Behind this lid, in the side of a palletizing robot's connector box, sit the cells that keep the motors' turn counts; a fitter opens it to change them. Measured from the centre of the lid's place, the box has four M4 threads at ±52 mm in both directions, and an opening 88 mm wide and 81 mm high, centred 4.5 mm lower. The box ends 61 mm behind that centre, 63 mm ahead of it and 61 mm below it. A soft gasket, 2 mm thick when free, must be squeezed evenly to 1.6 mm to keep out dust and splashing water (IP54). Each robot has one, so 150 are needed annually.

Even pressure on the gasket decides the thickness, since the screws stand 104 mm apart and a thin sheet would bow between them. Flat 4 mm DC01 steel is stiff enough without folded edges, so the laser cuts the lid in one pass with no bending.

The thickness also takes countersunk M4 heads. Their 90° sinks, 9 mm wide, go about 2.2 mm deep and leave 1.8 mm of full hole below, so the outside stays flush.

The lid is 122 mm square with 4 mm corners. That brings it flush with the box behind and below, and covers the opening by at least 16 mm all round. Four 4.5 mm holes match the threads. Paint protects the steel.

The model, in CadQuery:

```python
"""Battery lid."""

import cadquery as cq


def grid(us, vs):
    return [(u, v) for u in us for v in vs]


LID_SIZE = (122, 122)
LID_BOLTS = grid((-52, 52), (-52, 52))
SHEET = 4
CLEAR = {3: 3.4, 4: 4.5, 5: 5.5, 6: 6.6, 8: 9, 10: 11, 12: 13.5, 16: 17.5, 20: 22}
CORNER_R = 4
SCREW = 4


def sink_d(d):
    """ISO 10642."""
    return 2.24 * d


result = (
    cq.Workplane("XY")
    .box(*LID_SIZE, SHEET, centered=(True, True, False))
    .edges("|Z")
    .fillet(CORNER_R)
    .faces(">Z")
    .workplane(origin=(0, 0, SHEET))
    .pushPoints(LID_BOLTS)
    .cskHole(CLEAR[SCREW], sink_d(SCREW), 90)
)
```
